Inside a toy dart launcher, a coil spring has to push the dart without ever leaving the barrel. Design the slider between the two. Datum: the spring's fixed seat, measured toward the muzzle.

The spring is 6.4 mm outside, of 0.55 mm wire. Cocked, it is 8 mm long and pushes 6.5 N; never press it below 6.5 mm. The dart's flat tail is 4 mm across and then sits 11 mm from the seat. Allow it a few tenths more travel backward, so that the catch can drop in.

On release the slider runs 7.4 mm forward and hits an ABS stop at 18.4 mm that has a 6.9 mm hole. Ribs guide it 4.25 mm from the axis. Fired empty, it takes the spring's full 0.033 J at the stop, again and again. No grease, as children handle the dart.

One per robot, 100,000 a year.

Dry sliding and repeated knocks point to acetal, and the shape is simple to injection mould.

A head 8 mm across and 3 mm thick takes the dart's tail in front and the spring behind. It has 0.25 mm of play to the guide ribs, and overlaps the stop's 6.9 mm hole by 0.55 mm all round, so it cannot follow the dart out.

A 5 mm stem inside the spring, whose bore is 5.3 mm, keeps the coils straight. The stem is also the rear stop: it ends 0.4 mm short of the seat when cocked. That is the spare travel for the catch, and a hard push on the dart then lands on the stem with the spring still 7.6 mm long.

A blind hole from the front, 2.2 mm across at its end and 2.4 mm at its mouth, leaves 1.3 mm walls in the stem, so it does not sink. The 4 mm tail still bears on the ring round the hole.

The model, in CadQuery:

```python
"""Plunger, as cocked. The barrel's axis is z, with the muzzle toward -z; the spring's fixed seat lies at z = -27.9 (BORE_END)."""

import math
import cadquery as cq

TAPER = math.tan(math.radians(0.75))  # draft of bosses, ribs and bores
BORE_END = -27.9
LAUNCHER_SPRING = (6.4, 0.55, 8)
PLUNGER_D = 8
PLUNGER_T = 3
PLUNGER_SPARE = 0.4


def turned(profile):
    """A round solid about z; the profile is (diameter, level)."""
    outline = [(0, profile[0][1]), *[(d / 2, level) for d, level in profile], (0, profile[-1][1])]
    return cq.Workplane("XZ").polyline(outline).close().revolve(360, (0, 0), (0, 1))


def post(tip, root, d):
    """A drafted post, or the pin that cores a hole: d at its tip, wider toward its root."""
    return turned([(d, tip), (d + 2 * TAPER * abs(root - tip), root)])


PLUNGER_BACK = BORE_END - LAUNCHER_SPRING[2]
DART_TAIL = PLUNGER_BACK - PLUNGER_T

tip, stem = BORE_END - PLUNGER_SPARE, LAUNCHER_SPRING[0] - 2 * LAUNCHER_SPRING[1] - 0.3
plunger = turned([(PLUNGER_D, DART_TAIL), (PLUNGER_D - 0.1, PLUNGER_BACK), (stem, PLUNGER_BACK), (stem - 0.2, tip - 0.4), (stem - 1, tip)])
plunger = plunger.cut(post(tip - 1.4, DART_TAIL - 1, stem - 2.8))

result = plunger
```
